On a lift table's hydraulic cylinder, a steel oil tube runs up beside the barrel. A clip steadies it, and this part carries the clip at the right distance from the barrel.

- Datum: the barrel's axis. The barrel is 73 mm outside and 60 mm inside.
- A flat may be milled into the barrel as a seat, at most 1 mm deep, so 35.5 mm from the axis.
- The tube is 10 mm thick, and its centre lies 62 mm from the axis, measured square to the flat.
- The clip's tabs lie 7 mm nearer the barrel than the tube's centre. They are 2 mm thick together and take an M6 x 12 bolt.
- The load is only the tube's shaking.
- The piston's seal runs inside the barrel, so the finished bore must not be distorted.
- Indoor air, some oil.
- 1000 a year.

The tabs lie 62 - 7 = 55 mm from the barrel's axis and the seat lies at 35.5 mm, so the boss is 19.5 mm long. At that length the clip holds the tube where it naturally runs and doesn't pull it sideways.

A flat 1 mm deep in a 73 mm barrel is 17 mm wide. A 16 mm boss therefore stands wholly on it, and still has 5 mm of steel round the M6 thread. The bolt reaches 10 mm into the boss.

It is drilled, tapped and parted off from S235 bar, which welds easily. The thread runs right through, so the tap meets no blind end. The boss is welded to the barrel before the bore is honed, and honing then removes what the weld's heat has distorted. It is painted together with the barrel.

The part in build123d (millimetres):

```python
"""Clip boss. Its welded end lies on z = 0, which is the barrel's flat, 35.5 from the barrel's axis; +z points away from the barrel.
CYLINDER_Y (the barrel's axis) and OIL_TUBE_Y (the tube's centre) count from midway between the table's two cylinders."""

from build123d import *

CYLINDER_Y = 120
OIL_TUBE_D = 10
OIL_TUBE_Y = 58
TUBE_CLIP_T = 2
CLIP_BOSS_D = 16
CLIP_BOSS_SEAT = 35.5
TUBE_CLIP_R = OIL_TUBE_D / 2 + TUBE_CLIP_T
CLIP_BOSS_L = CYLINDER_Y - CLIP_BOSS_SEAT - OIL_TUBE_Y - TUBE_CLIP_R
outside = CLIP_BOSS_D
inside = 6
length = CLIP_BOSS_L
edge = 0

with BuildPart() as part:
    with BuildSketch():
        Circle(outside / 2)
        Circle(inside / 2, mode=Mode.SUBTRACT)
    extrude(amount=length)
    if edge:
        chamfer(part.edges().filter_by(GeomType.CIRCLE), edge)

result = part.part
```
